- Seat for one propeller motor at the end of a quadcopter's arm; 4,000 a year.
- Origin on the rotor axis, with +x pointing outward along the arm.
- Motor on top: four M3 screws on any circle from 16 to 19 mm, and a shaft clip up to 7 mm across underneath. Its leads face the body when the screw cross is turned 27.5° from +x.
- Two arm tabs from below, 7.02 × 3 mm and 1.93 mm high: at (−18.5, −7.19) turned 15.75°, and at (−18.5, 7.19) turned −15.75°.
- Three M3 standoffs below: (14.14, 14.14), (14.14, −14.14), (−20, 0).
- Thrust is 18 N upward on the axis. It puts 14 N along each tab.
- The same piece must serve left and right arms, which are mirror images.
- Wet grass, dust, frequent crashes; cheap to replace.

This is a flat seat that gets replaced, so it is drilled and routed from 2 mm phenolic laminate, level with the tabs.

Four radial slots 3.2 mm wide run between screw centres at 8 and 9.5 mm radius, which covers circles of 16 to 19 mm. The bore is 8 mm, to clear the 7 mm clip, and leaves 2.4 mm of sheet between it and each slot.

Turning the slots by 27.5° makes the plate handed. The outline, tab slots and screw holes are symmetric about the arm's line and both faces are plain, so turning the plate over gives the other hand.

The tab slots are 7 mm long, 0.02 mm under the tab, and take the 14 N without play. Round corner reliefs let the square tabs seat. Three 3.2 mm holes lie over the standoffs, two outboard and one between the tabs, and the outline spreads outward to hold the outer pair.

The model, in build123d:

```python
"""Motor plate."""

import math
from build123d import *

PLATE_T = 2
STRUT_T = 3
TAB_PLAY = 0.1  # a slot is this much wider than the strut's sheet
SLOT_W = STRUT_T + TAB_PLAY
CORNER_R = 0.8  # smallest inside corner of a routed piece
M3_CLEAR = 3.2
STRUT_SPREAD = 31.5  # between the two struts of an arm
STRUT_APEX = 7  # their centre lines cross this far beyond the rotor axis
TIP_TO_APEX = 26.5
TIP_TAB = 7
MOUNT_HALF = [(12, 0, 22), (22.3, 21.8, 4), (-5.5, 10.5, 45), (-24.3, 14, 2.5), (-28.2, 0, 25)]
MOUNT_SCREW_R, MOUNT_SCREW_ANGLES = 20, (45, 180, -45)
MOTOR_BORE = 8
MOTOR_CIRCLES = (16, 19)  # M3 bolt circles of 22xx to 28xx motors
MOTOR_CLOCK = 27.5  # turns the motor's leads toward the body


def folded(half):
    """The whole list of corners from its +y half."""
    return [*half, *((x, -y, radius) for x, y, radius in reversed(half) if y)]


def rounded(corners):
    """A polygon from corners (x, y, radius)."""
    with BuildSketch() as shape:
        with BuildLine():
            Polyline([corner[:2] for corner in corners], close=True)
        make_face()
        for x, y, radius in corners:
            if radius:
                fillet(shape.vertices().sort_by_distance((x, y))[0], radius)
    face = shape.face()
    return face if face.normal_at().Z > 0 else -face


def tab_slot(tab):
    """The slot for a strut's tab, with a round relief in each corner."""
    with BuildSketch() as slot:
        Rectangle(tab, SLOT_W)
        with GridLocations(tab - 2 * CORNER_R, SLOT_W, 2, 2):
            Circle(CORNER_R)
    return slot.sketch


TIPS = [Pos(STRUT_APEX, 0) * Rot(Z=hand * STRUT_SPREAD / 2) * Pos(-TIP_TO_APEX, 0) for hand in (1, -1)]
MOUNT_POSTS = [(MOUNT_SCREW_R * math.cos(math.radians(a)), MOUNT_SCREW_R * math.sin(math.radians(a))) for a in MOUNT_SCREW_ANGLES]


def mount_plate():
    """The outline, the slots for the arm's tabs and the screw holes over the standoffs."""
    outline, slot = rounded(folded(MOUNT_HALF)), tab_slot(TIP_TAB)
    with BuildSketch() as plate:
        add(outline)
        with Locations(*TIPS):
            add(slot, mode=Mode.SUBTRACT)
        with Locations(*MOUNT_POSTS):
            Circle(M3_CLEAR / 2, mode=Mode.SUBTRACT)
    return plate.sketch


def motor_slots(width):
    """Four radial slots, from the small bolt circle to the large."""
    small, large = MOTOR_CIRCLES
    with BuildSketch() as slots, PolarLocations((small + large) / 4, 4, start_angle=MOTOR_CLOCK):
        SlotCenterToCenter((large - small) / 2, width)
    return slots.sketch


blank, screw_slots = mount_plate(), motor_slots(M3_CLEAR)
with BuildPart() as plate:
    with BuildSketch():
        add(blank)
        add(screw_slots, mode=Mode.SUBTRACT)
    extrude(amount=PLATE_T / 2, both=True)
    Hole(MOTOR_BORE / 2)

result = plate.part
```
